- This member divides the upper front of a cabinet into two bays and holds one edge of the panel in each.
- Datum: its mid-height, z = 0, and the cabinet's front plane.
- Above and below it are horizontal frame tubes, 22 mm square, with 224 mm between them. It is joined to both for good.
- Each panel has a flange 1.2 mm thick that runs back beside the member, 1 mm away; shims fill that gap at each screw. Both flanges have 4.5 mm holes at z = ±70, 11 mm behind the front plane, so the holes on the left and right face each other.
- The panels are fixed from inside their own bays and must come off again.
- Load: 100 N from a hand pushing on the front at mid-height.
- Indoors, dry. 200 a year.

The difficulty is that two screws meet head-on at each height. An M4 x 12 screw passes 2.2 mm of gap and flange and reaches 9.8 mm into the member. Two of them take 19.6 mm. A tube 22 mm wide leaves 2.4 mm between their tips, and it is flush with the frame tubes above and below.

The threads are M4 blind rivet nuts, 8.5 mm long, as the inside of the tube can't be reached. Each of the two side walls gets two 6 mm holes at ±70, sunk to 7 mm so that the nuts' heads lie flush.

Strength hardly matters: 100 N at the middle of 224 mm gives 5.6 N m, or 6 MPa in a 2 mm wall. That wall gives the nuts a firm grip.

It is S235 tube, sawn square to 224 mm, drilled and welded in. The holes also vent it while its ends are welded shut.

The part in build123d (millimetres):

```python
"""Upright, drawn lying: x is up, y to the right and z to the rear, from the tube's middle, 11 mm behind the cabinet's front plane.
The walls called FRONT and REAR here are the left and right ones in place."""

from build123d import *

RIGHT = (1, 0, 0)
FRONT = (0, -1, 0)
REAR = (0, 1, 0)
HANGING = (Align.CENTER, Align.CENTER, Align.MAX)


def facing(way, at=(0, 0, 0)):
    """A place whose z points along way; its y is up where way is level."""
    return Location(Plane(at, x_dir=(-way[1], way[0], 0) if way[2] == 0 else RIGHT, z_dir=way))


def grid(xs, ys):
    return [(x, y) for x in xs for y in ys]


EDGE = 0.3
RIVET_NUT_D = 6
RIVET_NUT_HEAD = 7
HEIGHT = 480
TUBE, TUBE_R = 22, 2
TUBE_WALL = 2
INNER_H = HEIGHT - 2 * TUBE
LOWER_H = 190
UPPER_H = INNER_H - LOWER_H - TUBE
FRONT_SCREWS = (-70, 70)


def spots(place, points, z=0):
    return [place * Pos(x, y, z) for x, y in points]


def holes(place, points, d, depth):
    """Holes that go in against the z of place."""
    with Locations(*spots(place, points)):
        Cylinder(d / 2, depth, align=HANGING, mode=Mode.SUBTRACT)


def mouths(place, points, d, size=EDGE):
    """Chamfers the mouths of holes."""
    with Locations(*spots(place, points)):
        Cone(d / 2, d / 2 + size, size, align=HANGING, mode=Mode.SUBTRACT)


def tube(length):
    """Square tube along x, centred."""
    with BuildSketch(Plane.YZ) as section:
        RectangleRounded(TUBE, TUBE, TUBE_R)
        Rectangle(TUBE - 2 * TUBE_WALL, TUBE - 2 * TUBE_WALL, mode=Mode.SUBTRACT)
    extrude(section.sketch, amount=length / 2, both=True)


def tube_wall(way):
    return facing(way, (0, way[1] * TUBE / 2, 0))


def rivet_holes(way, points):
    """For rivet nuts in the tube's wall that faces +y or -y; the points are (x, z)."""
    points = [(-way[1] * x, z) for x, z in points]
    holes(tube_wall(way), points, RIVET_NUT_D, TUBE_WALL)
    mouths(tube_wall(way), points, RIVET_NUT_D, (RIVET_NUT_HEAD - RIVET_NUT_D) / 2)


with BuildPart() as upright:
    tube(UPPER_H)
    for way in (FRONT, REAR):
        rivet_holes(way, grid(FRONT_SCREWS, (0,)))

result = upright.part
```
